- Job: the inner face plate of one half of a folding cutlery handle. The other half hooks onto it, slides and clicks home.
- Datum: front pivot; y toward the tail, x toward the spine.
- The other half has two studs, necks 2.5 mm and heads 4 mm, at (4, 20.5) and (8.5, 68) when closed. To come off it moves 4 mm toward the front, then lifts.
- It also has a 2.5 mm peg, 0.3 mm deep in this plate, at (8.5, 78), and a 120° conical seat, 2.9 mm across, at (4, 44).
- The faces stay 0.15 mm apart and must slide freely. The click should hold at least 5 N.
- Rivets at (0, 0), (17.3, 58) and (0, 94): 1.8 mm tenons, 2.5 mm shoulders behind the plate.
- Tools turn against the back. While the halves slide, the space behind x = 1 to 6.5, y = 25 to 48 is empty.
- Edge follows the supplied handle outline.
- Rinsed, stored wet. 100,000 a year.

The plate has to be a bearing face, a hook and a spring at once. Cold-rolled 301 stainless, 0.8 mm thick, does all three without heat treatment, and one progressive die makes every feature.

Each keyhole has a 4.4 mm hole for the head and a 2.7 mm slot for the neck, which leaves 0.65 mm of head behind the plate on each side. The slot's end stops the neck in the closed position. A separate 2.9 mm slot stops the peg after 4 mm, exactly where the heads can lift out.

The click is a tongue cut from the plate, 4.4 mm wide and 19 mm from root to pip. The pip stands 0.7 mm high, so with a 0.15 mm gap it bends the tongue 0.55 mm on its way out. That takes about 9 N at the pip and strains the root 3 x 0.8 x 0.55 / (2 x 19²) = 0.18%, which this strip stands. The tongue bends into the empty space behind.

Rivet holes are countersunk on the sliding face, so the spread tenons end flush.

The model, in FreeCAD:

```python
"""Keyhole liner."""

import math

import FreeCAD as App
import Part
from FreeCAD import Vector

LINER_T = 0.8
PIVOT = (0, 0)
TAIL = (0, 94)  # set in so that its countersink keeps two thicknesses from the liner's edge
MIDDLE = (17.3, 58)  # the spring along the handle's spine, behind this plate, bends over this rivet
RIVETS = [PIVOT, MIDDLE, TAIL]
TENON_HOLE = 1.9
SINK_D = 2.8
BELLY, SPINE, FRONT = -9.7, 11.6, -7
BODY = [(BELLY, FRONT, 9.5), (SPINE, FRONT, 9.5), (SPINE, 30, 75), (23.7, 62, 36), (15.7, 91, 22), (-3.5, 99, 6), (-7.7, 93, 5)]
GRIP_X = 3  # the belly is cut back so far for a grip on knife and cap lifter
GRIP = [(-6, 85, 5), (GRIP_X, 77, 12)]
LINER_BELLY = [(GRIP_X, 58, 30), (-7.5, 36, 30), (BELLY, 22, 30)]
STUDS = [(4, 20.5), (8.5, 68)]
STUD_NECK_D = 2.5
KEY_D, KEY_SLOT, SLIDE = 4.4, 2.7, 4
PEG = (8.5, 78)
PEG_D = 2.5
PEG_SLOT = 2.9
PIP, PIP_D, PIP_H = (4, 44), 1.4, 0.7
TONGUE_L, TONGUE_W, TONGUE_NOSE, SLIT = 19, 4.4, 2.2, 1.2
TONGUE_ROOT = (PIP[0], PIP[1] - TONGUE_L)


def outline(corners, to=PIVOT):
    """A closed wire from corners, each rounded to its radius."""
    points = [Vector(to[0] + x, to[1] + y, 0) for x, y, _ in corners]
    arcs = []
    for i, (_, _, r) in enumerate(corners):
        p = points[i]
        back = (points[i - 1] - p).normalize()
        ahead = (points[(i + 1) % len(points)] - p).normalize()
        half = back.getAngle(ahead) / 2
        reach = r / math.tan(half)
        middle = p + (back + ahead).normalize() * (r / math.sin(half) - r)
        arcs.append((p + back * reach, middle, p + ahead * reach))

    edges = []
    for i, (start, middle, end) in enumerate(arcs):
        edges.append(Part.LineSegment(arcs[i - 1][2], start).toShape())
        edges.append(Part.Arc(start, middle, end).toShape())
    return Part.Wire(edges)


def plate(wire):
    return Part.Face(wire).extrude(Vector(0, 0, LINER_T))


def symmetric(side):
    return side + [(-x, y, r) for x, y, r in reversed(side)]


def liner_outline():
    return outline(BODY + GRIP + LINER_BELLY)


def keyhole(x, y):
    slot = Part.makeBox(KEY_SLOT, SLIDE, LINER_T, Vector(x - KEY_SLOT / 2, y + STUD_NECK_D / 2 - SLIDE, 0))
    end_edges = [e for e in slot.Edges if e.BoundBox.ZLength > LINER_T / 2 and e.BoundBox.YMin > y]
    slot = slot.makeFillet(STUD_NECK_D / 2, end_edges)
    return slot.fuse(Part.makeCylinder(KEY_D / 2, LINER_T, Vector(x, y - SLIDE, 0))).removeSplitter()


def peg_slot():
    side = [(PEG_SLOT / 2, -SLIDE - PEG_D / 2, PEG_D / 2), (PEG_SLOT / 2, PEG_SLOT / 2, PEG_D / 2)]
    return plate(outline(symmetric(side), PEG))


def tongue_slit():
    side, tip = TONGUE_W / 2, TONGUE_L + TONGUE_NOSE
    corners = [(side + SLIT, tip + SLIT, 1.5 + SLIT), (side + SLIT, 0, 0.5), (side, 0, 0.5), (side, tip, 1.5)]
    return plate(outline(symmetric(corners), TONGUE_ROOT))


def liner_windows():
    return [keyhole(*p) for p in STUDS] + [peg_slot(), tongue_slit()]


liner = plate(liner_outline())
for x, y in RIVETS:
    liner = liner.cut(Part.makeCylinder(TENON_HOLE / 2, LINER_T, Vector(x, y, 0)))
    liner = liner.cut(Part.makeCone(0, SINK_D / 2, SINK_D / 2, Vector(x, y, LINER_T - SINK_D / 2)))
for window in liner_windows():
    liner = liner.cut(window)

pip = Part.makeCone(PIP_D / 2 + PIP_H, PIP_D / 2, PIP_H, Vector(*PIP, 0))
liner = liner.fuse(pip.translated(Vector(0, 0, LINER_T))).cut(pip)

result = liner.removeSplitter()
Part.show(result)
```
